- Holds the flanged end of a cylinder rod against a moving plate, with freedom to float.
- Datum: the plate's flat back, origin on the cylinder axis.
- The flange is 16 mm across and 4 mm thick, with an 11 mm stem leading away from the plate. A plastic washer, 17 × 12 × 0.8 mm, lies on each side of it.
- Wanted float: 0.75 mm sideways, 0.3 mm along the axis.
- Two #8-32 screws come through the plate at (−9, −9) and (9, 9) mm and stand 7.8 mm out of its back.
- When retracted, the part enters a window 31 mm wide in a fixed block, without touching.
- Pull on the flange: 210 N in use, 1.1 kN if the stops are misset.
- Indoor workshop air; 1,200 a year.

The flange must go in from the plate's side and be unable to leave at the back. That makes a pocket with a smaller hole in its floor.

The pocket is 17.5 mm across, for 0.75 mm of float round the flange. Its depth is 4 + 2 × 0.8 + 0.3 = 5.9 mm. The 12.7 mm hole clears the stem by 0.85 mm, so the stem never touches first.

At 9.5 mm thick, 3.6 mm of floor remains. The worst pull shears it round the flange at 1,100 / (π × 16 × 3.6) = 6 MPa. The thickness also takes the full 7.8 mm of each screw.

Square bar, 26 mm wide, gives the screws their corners, with 1.9 mm between thread and pocket, and passes the window with 2.5 mm a side. The part is milled from free-cutting steel, which holds the small threads well, and zinc plated. Its rear edges are chamfered 1.2 mm.

The model, in CadQuery:

```python
"""Coupling housing. Origin: the middle of the face that lies on the plate."""

import cadquery as cq

INCH = 25.4
EDGE = 0.3  # broken edges
END_PLAY = 0.3  # of the flange, along the axis
UNC_8_D = 0.164 * INCH  # #8-32 UNC
HOUSING_W, HOUSING_T, HOUSING_R, HOUSING_CHAMFER = 26, 9.5, 2, 1.2
HOUSING_SCREW_AT = 9  # on the diagonal
POCKET_D, NECK_HOLE_D = 17.5, INCH / 2
FLANGE_T = 4
CUSHION_T = 0.8
POCKET_DEPTH = FLANGE_T + 2 * CUSHION_T + END_PLAY
COUPLING_HOLES = [(side * HOUSING_SCREW_AT, side * HOUSING_SCREW_AT) for side in (-1, 1)]


housing = (
    cq.Workplane("XY")
    .box(HOUSING_W, HOUSING_W, HOUSING_T, centered=(True, True, False))
    .edges("|Z").fillet(HOUSING_R)
    .faces(">Z").edges().chamfer(HOUSING_CHAMFER)
    .faces(">Z").workplane(origin=(0, 0, 0)).hole(NECK_HOLE_D)
    .faces("<Z").workplane(origin=(0, 0, 0)).hole(POCKET_D, POCKET_DEPTH)
)

# The round edges of the pocket and of the neck hole
housing = (
    housing.faces("<Z or >Z").edges("%CIRCLE")
    .filter(lambda edge: edge.radius() > 2 * HOUSING_R)
    .chamfer(EDGE)
)

housing = (
    housing.faces(">Z").workplane(origin=(0, 0, 0))
    .pushPoints(COUPLING_HOLES)
    .hole(UNC_8_D)
)

result = housing
```
